The rear post of a serving robot needs a cover on the side that faces the trays. Datum: floor under the axle's middle, y rearward.

A rear shell meets it at y 228. Both share one outline: 194 wide above z 620, flaring to 303 at the deck (z 339), with a 30 degree gable peaking near z 1,141. The shell's screw bosses, for 3.5 mm tapping screws, end at y 238, at (0, 1,118), (±76, 1,081), (±76, 936), (±76, 645) and (±80, 540).

The frame behind has M4 threads at x ±55, z 393 and 1,014, seats at y 215. Its 10 mm tray pegs come through at x ±55, z 373.5, 580.5, 787.5 and 994.5. Trays reach y 206.

A service USB socket mounts from behind at z 673: nose 16.4 x 8.4, M3 threads at ±14.

Food splashes, daily wiping. 2,000 a year.

With trays reaching y 206, the face is set at y 209 and no screw head may stand out. Nine wells run back from it to the shell's bosses, and four shorter ones reach the frame's threads. Each has a 2.5 mm floor for its screw to clamp.

The gable, the flare and the bevelled edges continue the shell's outline, so the two read as one post. That shape, with all its wells, calls for a moulding: ABS, 3 mm thick, drawn straight toward the trays.

The pegs pass through holes 12 mm wide and 17 mm tall, which leave room under each peg to bring the liner in on a slant. The service socket sits behind a 44 x 32 mm pocket, 5 mm deep, with a 17 x 9 opening and two 3.4 mm holes. The bottom edge stands 0.3 mm over the deck.

The two wells at (±76, 1,081) lie close under the rounded shoulders, whose radius therefore tightens from 40 mm at the seam to 12 mm at the face. An even bevel would leave 27 mm there: the wells would stand up to 1.1 mm out through it, and their bores would leave an edge less than 0.1 mm wide at the face, where a cloth will catch. With 12 mm the wells stay inside the bevel, and that edge is 2.3 mm wide. The outline at the seam is still the shell's.

The part in build123d (millimetres):

```python
"""Post liner."""

import math
from functools import cache
from build123d import *

SIDES = (1, -1)
X, Y, Z = Vector(1, 0, 0), Vector(0, 1, 0), Vector(0, 0, 1)
ON_FACE = (Align.CENTER, Align.CENTER, Align.MIN)


def cos(a):
    return math.cos(math.radians(a))


def tan(a):
    return math.tan(math.radians(a))


def two(x, y):
    return [(i * x, y) for i in SIDES]


WALL = 3
DRAFT = 1
SEAM = 0.2  # between covers that don't seat on each other
CLEAR = {2.9: 3.4, 3: 3.4, 3.5: 4, 4: 4.5, 5: 5.5, 6: 6.6}  # clearance holes
WELL_D, WELL_WALL, WELL_FLOOR, WELL_HOLE = 8.2, 2, 2.5, {3.5: 4.2, 4: 5.5}  # sunk screw holes, floors
BASE = (490, 510, 75)  # width, length, corner radius
FRONT = -BASE[1] / 2
RIM_Z = 268
COVER_TOP = 339
FLARE_Z, FLARE_R = 620, 750  # the post widens on this arc, below that z
SHELL_SEAT = 238  # y at which the liner's wells meet the shell's bosses
POST_HALF, POST_FACE, POST_SEAM, POST_BEVEL = 97, 209, 228, 13
POST_APEX, POST_ROOF, POST_APEX_R, POST_SHOULDER_R = 1148, 30, 45, 40
POST_FACE_R = 12  # the shoulders' radius at the face, tight enough to keep the wells at z 1081 inside the bevel
POST_SCREWS = [(0, 1118)] + two(76, 1081) + two(76, 936) + two(76, 645) + two(80, 540)
SERVICE, SERVICE_Z, SERVICE_SCREW_X, USB_NOSE = (44, 32, 5), 673, 14, (17, 9)  # pocket of the service socket
TRAY_Y = 2
TRAY_FIRST, TRAY_PITCH = 379, 207
TRAY_Z = [TRAY_FIRST + k * TRAY_PITCH for k in range(4)]
TRAY_FLOOR = 2
TRAY_WALL = 2.5
RAIL = (16, 10)
RAIL_L = 396
RAIL_X = 55
RAIL_Z = TRAY_FLOOR - TRAY_WALL - RAIL[1] / 2
TUBE = (20, 30)
PEG_D = 10
PEG_L = 14
RAIL_PLAY = 2
LINER_SCREWS = [(i * RAIL_X, z + 14) for z in (TRAY_Z[0], TRAY_Z[3]) for i in SIDES]
RIVET_NUT_HT = 1  # head thickness
FRAME_SEAT = TUBE[1] / 2 + RIVET_NUT_HT
FRAME_OFF = RAIL_L / 2 + PEG_L + TUBE[1] / 2
POST_Y = TRAY_Y + FRAME_OFF + RAIL_PLAY


def facing(at, way):
    """A place whose z points that way."""
    return Plane(at, z_dir=way).location


def inward(points, t):
    """A counter-clockwise polygon with each side moved in by t."""
    moved = []
    for a, b, c in zip(points[-1:] + points, points, points[1:] + points[:1]):
        m, n = (Z.cross(Vector(q) - Vector(p)).normalized() for p, q in ((a, b), (b, c)))
        v = Vector(b) + (m + n) * (t / (1 + m.dot(n)))
        moved.append((v.X, v.Y))
    return moved


def mirrored(points):
    """A whole outline from its right half."""
    return list(points) + [(-x, y) for x, y in reversed(points) if x]


def polygon(points, rounds=()):
    """rounds: (number of the corner, radius)."""
    with BuildSketch() as outline:
        Polygon(*points, align=None)
        for k, r in rounds:
            fillet(outline.vertices().sort_by_distance((*points[k], 0))[0], r)
    return outline.sketch


def lofted(*sections, ruled=True):
    """A solid through (plane, sketch) sections."""
    with BuildPart() as body:
        loft([(plane * outline).face() for plane, outline in sections], ruled=ruled)
    return body.part


def prism(plane, outline, start, end):
    with BuildPart() as body:
        extrude((plane.offset(start) * outline).face(), amount=end - start, dir=plane.z_dir)
    return body.part


def rounded(width, length, r):
    with BuildSketch() as outline:
        RectangleRounded(width, length, r)
    return outline.sketch


def oblong(length, width):
    with BuildSketch() as outline:
        SlotOverall(length, width)
    return outline.sketch


def slab(plan, *rows, on=Plane.XY):
    """A solid through rounded rectangles; a row is a height and how far it lies inside the plan."""
    return lofted(*[(on.offset(z), rounded(plan[0] - 2 * t, plan[1] - 2 * t, plan[2] - t)) for z, t in rows])


def pin(at, way, d, length, draft=0):
    """A round pin from a point, widening by its draft."""
    with BuildPart() as body:
        with Locations(facing(at, way)):
            if draft:
                Cone(d / 2, d / 2 + length * tan(draft), length, align=ON_FACE)
            else:
                Cylinder(d / 2, length, align=ON_FACE)
    return body.part


def wells(seats, way, depth, bore=WELL_D):
    """Outsides of sunk screw holes, from the points where they seat."""
    return [pin(at, way, bore + 2 * WELL_WALL, depth, DRAFT / 1.5) for at in seats]


def well_bores(seats, way, depth, screw, bore=WELL_D, hole=0):
    return [p for at in seats for p in (pin(Vector(at) + way * WELL_FLOOR, way, bore, depth, DRAFT / 1.5), pin(Vector(at) - way, way, hole or WELL_HOLE[screw], WELL_FLOOR + 2))]


def across(y):
    """The plane at y, with x and z as its own axes."""
    return Plane.XZ.offset(-y)


M4_WELL = 10


def flared(half, t, crown, rounds=()):
    """Outline from the front, t inside that half width: it flares toward the deck and ends in the points of crown."""
    centre, r, foot = half + FLARE_R, FLARE_R + t, RIM_Z
    low = (centre - math.sqrt(r ** 2 - (FLARE_Z - foot) ** 2), foot)
    upper = mirrored([(half - t, FLARE_Z)] + crown)
    with BuildSketch() as outline:
        with BuildLine():
            Line((-low[0], foot), low)
            RadiusArc(low, upper[0], r)
            Polyline(*upper)
            RadiusArc(upper[-1], (-low[0], foot), r)
        make_face()
        for at, radius in rounds:
            fillet(outline.vertices().sort_by_distance((*at, 0))[0], radius)
    return outline.sketch


def frame_seats(y):
    return [(x, y, z) for x, z in LINER_SCREWS]


def peg_holes(y, drop=5):
    """With room under each peg, so that a liner can come in on a slant."""
    return [prism(Plane((i * RAIL_X, y, z + RAIL_Z - drop / 2), Z, Y), oblong(PEG_D + 2 + drop, PEG_D + 2), -6, 6) for z in TRAY_Z for i in SIDES]


@cache
def post_body(t=0):
    def outline(less, y):
        apex = POST_APEX - less / cos(POST_ROOF)
        shoulder = (POST_HALF - less, apex - (POST_HALF - less) * tan(POST_ROOF))
        shoulder_r = POST_FACE_R if y < (POST_FACE + POST_SEAM) / 2 else POST_SHOULDER_R - less  # the same inside and out at the face, which keeps the sloping wall at 3
        rounds = [(p, shoulder_r) for p in two(*shoulder)] + [((0, apex), POST_APEX_R - less)]
        return flared(POST_HALF, less, [shoulder, (0, apex)], rounds)

    plan = [(POST_HALF - less, y) for y, less in ((POST_FACE, POST_BEVEL), (POST_SEAM - 3, 0.1), (POST_SEAM, 0), (-FRONT - POST_BEVEL, 0.3), (-FRONT, POST_BEVEL))]
    return lofted(*[(across(y), outline(POST_HALF - x, y)) for x, y in inward(mirrored(plan), t)[:len(plan)]])


POST_SEATS = [(x, SHELL_SEAT, z) for x, z in POST_SCREWS]
POST_LINER_SEATS = frame_seats(POST_Y - FRAME_SEAT)
POCKET = Plane((0, POST_FACE + SERVICE[2], SERVICE_Z), X, -Y)


def before_post_seam():
    return prism(Plane.YZ, polygon([(0, COVER_TOP + 0.3), (POST_SEAM - SEAM, COVER_TOP + 0.3), (POST_SEAM - SEAM, 1200), (0, 1200)]), -300, 300)


def service_pocket(t=0):
    """The socket's pocket, grown by t."""
    return slab((*SERVICE[:2], 3), (-t, 0.5 - t), (SERVICE[2] + (-1 if t else 1), -t), on=POCKET)


with BuildPart() as liner:
    add(post_body())
    add(post_body(WALL), mode=Mode.SUBTRACT)
    add(before_post_seam(), mode=Mode.INTERSECT)
    add(wells(POST_SEATS, -Y, SHELL_SEAT - POST_FACE - 1) + wells(POST_LINER_SEATS, -Y, 5, M4_WELL))
    add(service_pocket(WELL_FLOOR))
    add(service_pocket(), mode=Mode.SUBTRACT)
    add(well_bores(POST_SEATS, -Y, 40, 3.5) + well_bores(POST_LINER_SEATS, -Y, 9, 4, M4_WELL) + peg_holes(POST_FACE), mode=Mode.SUBTRACT)
    with BuildSketch(POCKET):
        RectangleRounded(*USB_NOSE, 0.5)
        with Locations(*two(SERVICE_SCREW_X, 0)):
            Circle(CLEAR[3] / 2)
    extrude(amount=-WELL_FLOOR, mode=Mode.SUBTRACT)

result = liner.part
```
